Warm air from a grab's motor room leaves through a steel pipe stub on the flat lid, and the stub's open top needs a cover, 40 a year. Measured from the lid, the stub is 55 mm high and 114.3 mm outside, with a 10 mm wall and eight 22 mm air holes round it at 27 mm. Rain slanting up to 45 degrees from plumb must not blow straight into those holes, the air must still get out, and scrap will drop on the cover from time to time.

Falling scrap rules out thin sheet, and for forty a year a form tool would not pay. I turn the hood from a slice of S355 bar, the recess first and then the dome.

It is 170 mm across, 42 mm high and 27 mm thick in the middle, thinning to about 6 mm over the recess's corner. The rounded top gives scrap no edge to catch.

The recess, 150 mm wide and 15 mm deep, rests on the stub and leaves 18 mm round it for welding. That is done upside down, before the stub goes on the lid, because afterwards no torch reaches up into the recess. The skirt's edge is then 40 mm above the lid, 2 mm above the tops of the air holes. It overhangs the stub by 28 mm, and the holes reach 24 mm below it, so rain must slant by more than 49 degrees to blow straight in.

The model, in FreeCAD:

```python
"""Vent hood, upright; z = 0 is the skirt's edge, 40 mm above the lid."""

import math

import FreeCAD as App
import Part
from FreeCAD import Vector

HOOD_D, HOOD_H, HOOD_SKIRT, HOOD_FLAT, HOOD_RECESS_D, HOOD_RECESS = 170, 42, 14, 40, 150, 15

outline = Part.makePolygon([
    Vector(HOOD_FLAT / 2, 0, HOOD_H),
    Vector(0, 0, HOOD_H),
    Vector(0, 0, HOOD_RECESS),
    Vector(HOOD_RECESS_D / 2, 0, HOOD_RECESS),
    Vector(HOOD_RECESS_D / 2, 0, 0),
    Vector(HOOD_D / 2, 0, 0),
    Vector(HOOD_D / 2, 0, HOOD_SKIRT),
])

# The crown's arc leaves the flat top horizontally and ends at the skirt
run = (HOOD_D - HOOD_FLAT) / 2
drop = HOOD_H - HOOD_SKIRT
radius = (run**2 + drop**2) / (2 * drop)
half_angle = math.atan2(drop, run)
crown = Part.Arc(
    Vector(HOOD_D / 2, 0, HOOD_SKIRT),
    Vector(HOOD_FLAT / 2 + radius * math.sin(half_angle), 0, HOOD_H - radius * (1 - math.cos(half_angle))),
    Vector(HOOD_FLAT / 2, 0, HOOD_H),
).toShape()

profile = Part.Face(Part.Wire(outline.Edges + [crown]))
hood = profile.revolve(Vector(0, 0, 0), Vector(0, 0, 1), 360)

result = hood
Part.show(result)
```
